This lever turns a front wheel's knuckle and also carries its brake calliper. Take the kingpin's axis as the datum.

The kingpin is 30 mm in diameter and points down out of a 76 mm round steel boss, which lies across the cart from 23 mm inboard to 31 mm outboard. The lever goes right under the boss. The tie rod's ball joint sits above the lever, 95 mm behind the datum and 8 mm inboard, on an M10 screw from above. At worst, at full lock, the rod pulls sideways with 1,600 N.

The calliper hangs underneath by two M8 screws, 50 mm ahead and 50 mm behind, both 5 mm outboard. It brakes with 60 N m about the wheel's axle. The tyre begins 32 mm outboard. Mud and water reach everything. Left and right wheels need 100 levers a year in all.

Boss and kingpin are steel and the joint must never work loose, so the arm is welded to both. I cut it by laser from 10 mm S355 plate, then drill and tap it in a jig. Blackening alone won't keep rust off in wet mud, so I have the whole knuckle blasted and painted after welding. The thread, all running fits and every clamped face are masked for both: the calliper's seat, the seats of its screws' heads and the tie rod's seat, where paint would creep and let the screws slacken. Wax brushed round these joints after assembly keeps water from the bare steel.

The outline is 47 mm wide round the kingpin, staying 8 mm clear of the tyre, and tapers to 24 mm at its rear end, behind the tie rod. Overall it is 169 mm long, with 10 mm corners. The rod's pull gives 1,600 N x 95 mm = 152 N m at the kingpin. Across the 30.2 mm hole that bends the plate with 56 MPa, which leaves plenty for a kerb.

Braking loads the calliper's screws with at most 60 N m / 0.1 m = 600 N each, easy for M8 in 9 mm holes. The M10 thread uses the full 10 mm of plate. Every hole goes straight through, so turning the arm over makes the other hand.

CAD program (CadQuery, mm):

```python
"""Steering arm. About the kingpin, x outward; it also carries the calliper. Painted after welding, with the thread and all clamped faces masked."""

import cadquery as cq

CLEAR = {2: 2.2, 2.5: 2.7, 3: 3.4, 4: 4.5, 5: 5.5, 6: 6.6, 8: 9, 10: 11, 16: 16.5}  # clearance drills

KINGPIN_X = 255
KINGPIN_D = 30
ARM_T = 10
TIE_ARM = 95
TIE_X = 247
CALLIPER_SCREWS = [(5, -50), (5, 50)]

tie = TIE_X - KINGPIN_X

arm = (
    cq.Workplane("XY")
    .polyline([(-23, -62), (24, -62), (24, 55), (tie + 12, TIE_ARM + 12), (tie - 12, TIE_ARM + 12), (-23, 30)])
    .close()
    .extrude(ARM_T)
    .edges("|Z")
    .fillet(10)
    .faces(">Z")
    .workplane(origin=(0, 0, 0))
    .hole(KINGPIN_D + 0.2)
    .pushPoints(CALLIPER_SCREWS)
    .hole(CLEAR[8])
    .pushPoints([(tie, TIE_ARM)])
    .hole(10)
)

result = arm
```
